Design the float that lies along the outboard side of a small ROV's starboard top rail and gives at least 6 kg of lift in sea water at 300 m. Measured aft from the bow post's axis, the 31.75 mm rail rises out of the post through a bend of 90 mm centreline radius, runs straight, and from 1,216 mm bends down at 148 mm radius. Webbing 38 mm wide and 1.5 mm thick wraps the rail at 270 and 1,051 mm and drops on its inboard side to anchors straight below the rail. Two cable ties 12.7 mm wide, at 338 and 1,004 mm, go round float and rail and hold them together. Nothing may stand more than 140 mm outboard of the rail's axis. Yearly need: 24.

Pressure at 300 m is 3.0 MPa, so I take closed-cell PVC foam of 0.25 g/cm³ that crushes at 5 MPa. Each litre lifts 1.025 - 0.25 = 0.775 kg. A barrel 103 mm across and 1,282 mm long keeps about 9.2 litres after its cuts, which lifts about 7 kg.

It is routed from block, then sealed and painted. A groove 34.75 mm wide follows the rail and both its bends, open inboard; the 1.5 mm a side is room for the webbing. Below the rail, two notches 66 mm wide with 12 mm corners let the straps drop away. A 1 mm deep land along the inner side, about 19 mm wide, gives the blank something flat to lie on while its outer side is cut. The nose is rounded and the tail has a 24 mm radius, so neither catches on ropes. The outside ends 86 mm from the rail's axis.

The part in CadQuery (millimetres):

```python
"""Starboard float.

x runs aft from the nose, which is 14 mm ahead of the bow post's axis; y runs to starboard and z up from the barrel's axis, so the straight rail's axis lies at y = -34, z = 26.
POST_X, STERN_X and STATIONS count from a point 16 mm ahead of the post's axis.
"""

import math
import cadquery as cq


def cos(a):
    return math.cos(math.radians(a))


def sin(a):
    return math.sin(math.radians(a))


TUBE = 31.75
LOOP_Y = 303
RAIL_Z = 518
POST_X = 16
STERN_X = 1232
BOW_R = 90
STERN_R = 148
STATIONS = (286, 1067)
FLOAT_D, FLOAT_FRONT, FLOAT_LONG, FLOAT_Y, FLOAT_Z = 103, 2, 1282, 337, 492
FLOAT_TIP, FLOAT_BROW, FLOAT_CHIN, FLOAT_TAIL, FLOAT_NOTCH = -18, 115, 48, 24, 66
BROW_POWER = 1.4  # the brow is flatter than an ellipse
FLOAT_FLAT = 1  # a land along the inner side, on which the float lies while its outer side is routed
RAIL_SEAT, NOTCH_CORNER = TUBE + 3, 12  # the rail's seat has room for the straps round it
FLOAT_RAIL = (LOOP_Y - FLOAT_Y, RAIL_Z - FLOAT_Z)
FLOAT_NOTCH_Y = FLOAT_RAIL[0] + 8


def float_blank():
    def oval(x, long, high, power=2):
        return high * (1 - (max(long - x, 0) / long) ** power) ** 0.5

    sections = []
    for x in [FLOAT_BROW * (1 - cos(a)) for a in (*range(2, 83, 8), 86, 88, 90)]:
        top = FLOAT_TIP + oval(x, FLOAT_BROW, FLOAT_D / 2 - FLOAT_TIP, BROW_POWER)
        bottom = FLOAT_TIP - oval(x, FLOAT_CHIN, FLOAT_D / 2 + FLOAT_TIP)
        section = cq.Workplane("YZ", origin=(x, 0, (top + bottom) / 2)).circle((top - bottom) / 2)
        sections.append(section.val())
    nose = cq.Workplane(obj=cq.Solid.makeLoft(sections))
    barrel = (
        cq.Workplane("YZ", origin=(FLOAT_BROW, 0, 0))
        .circle(FLOAT_D / 2)
        .extrude(FLOAT_LONG - FLOAT_BROW)
        .faces(">X")
        .edges()
        .fillet(FLOAT_TAIL)
    )
    return nose.union(barrel)


def float_rail():
    (y, z), post, stern = FLOAT_RAIL, POST_X - FLOAT_FRONT, STERN_X - FLOAT_FRONT
    return (
        cq.Workplane("XZ", origin=(0, y, 0))
        .moveTo(post, z - 140)
        .lineTo(post, z - BOW_R)
        .tangentArcPoint((post + BOW_R, z), relative=False)
        .lineTo(stern, z)
        .tangentArcPoint((stern + STERN_R * sin(50), z - STERN_R * (1 - cos(50))), relative=False)
        .wire()
        .val()
    )


def float_body():
    """A float about its own axis; the rail and the straps lie in its inner side."""
    rail = float_rail()
    y, z = FLOAT_RAIL
    seat = (
        cq.Workplane("XY", origin=(POST_X - FLOAT_FRONT, y, z - 140))
        .center(0, -20)
        .slot2D(40 + RAIL_SEAT, RAIL_SEAT, 90)
        .sweep(rail, transition="transformed")
    )
    notches = (
        cq.Workplane("XY", origin=(0, 0, z))
        .pushPoints([(x - FLOAT_FRONT, FLOAT_NOTCH_Y - 80 / 2) for x in STATIONS])
        .rect(FLOAT_NOTCH, 80)
        .extrude(-FLOAT_D)
        .edges("|Z")
        .fillet(NOTCH_CORNER)
    )
    land = (
        cq.Workplane("XZ", origin=(FLOAT_LONG / 2, FLOAT_FLAT - FLOAT_D / 2, 0))
        .rect(2 * FLOAT_LONG, 2 * FLOAT_D)
        .extrude(FLOAT_D)
    )
    return float_blank().cut(seat).cut(notches).cut(land)


result = float_body()
```
